At the top of its stroke a syringe pump's carriage has to interrupt a fixed light barrier, and this part does it. It mounts on the carriage's rear face, on two M2 threads, one 8.5 mm above the other. With the carriage at the top, the beam crosses 11.5 mm above the upper thread and 5.7 mm to its left, seen from the carriage's front, and it must already be cut 2 mm before that point. The barrier is 6 mm high; its slot reaches from 1 mm inside the mounting face to 4 mm behind it, and is closed at the right, in line with the threads. The carriage moves at up to 60 mm/s, and there is no load besides. 1,200 pieces a year.

The slot's closed end lies right above the two threads, so a straight strip would run into it. The flag steps sideways: a low foot holds the screws, and a blade beside them rises into the slot.

The blade is 6 mm wide, centred on the beam, and stays 2.7 mm clear of the slot's end. Its tip is 13.5 mm above the upper screw, 2 mm past the beam at the top of the stroke, which gives the early signal. The foot ends 2.5 mm above that screw and so stays under the barrier.

Flat stainless 304, 0.5 mm thick, does it without a bend, because the mounting face already lies within the slot's width. It leaves 1 mm to the near wall. The laser cuts outline and 2.4 mm holes together; corners have a 1 mm radius.

CAD program (FreeCAD, mm):

```python
"""Home flag. Its blade cuts the home barrier's beam just under the top of the stroke.

Drawn as seen from the carriage's front, y up. The origin lies 21.5 mm left of the threads
and 7.5 mm below the upper one; the face at z = 0.5 lies on the carriage.
"""

import FreeCAD as App
import Part
from FreeCAD import Vector

CLEAR = {2: 2.4, 2.5: 2.9, 3: 3.4, 4: 4.5}  # ISO 273 medium
FLAG_X, FLAG_HOLES, FLAG_RIM, FLAG_T, FLAG_W, FLAG_TOP = 21.5, (-1, 7.5), 2.5, 0.5, 6, 21
BOARD_X = 24.5
FORK_BEAM = 8.7
BEAM_X = BOARD_X - FORK_BEAM

x0, x1, x2 = BEAM_X - FLAG_W / 2, BEAM_X + FLAG_W / 2, FLAG_X + FLAG_RIM
y0, y1 = FLAG_HOLES[0] - FLAG_RIM, FLAG_HOLES[1] + FLAG_RIM
corners = [(x0, y0), (x2, y0), (x2, y1), (x1, y1), (x1, FLAG_TOP), (x0, FLAG_TOP)]

blank = Part.Face(Part.makePolygon([Vector(x, y, 0) for x, y in corners + corners[:1]]))
flag = blank.extrude(Vector(0, 0, FLAG_T))
flag = flag.makeFillet(1, [e for e in flag.Edges if e.BoundBox.ZLength > FLAG_T / 2])
for y in FLAG_HOLES:
    flag = flag.cut(Part.makeCylinder(CLEAR[2] / 2, FLAG_T + 2, Vector(FLAG_X, y, -1)))

result = flag
Part.show(result)
```
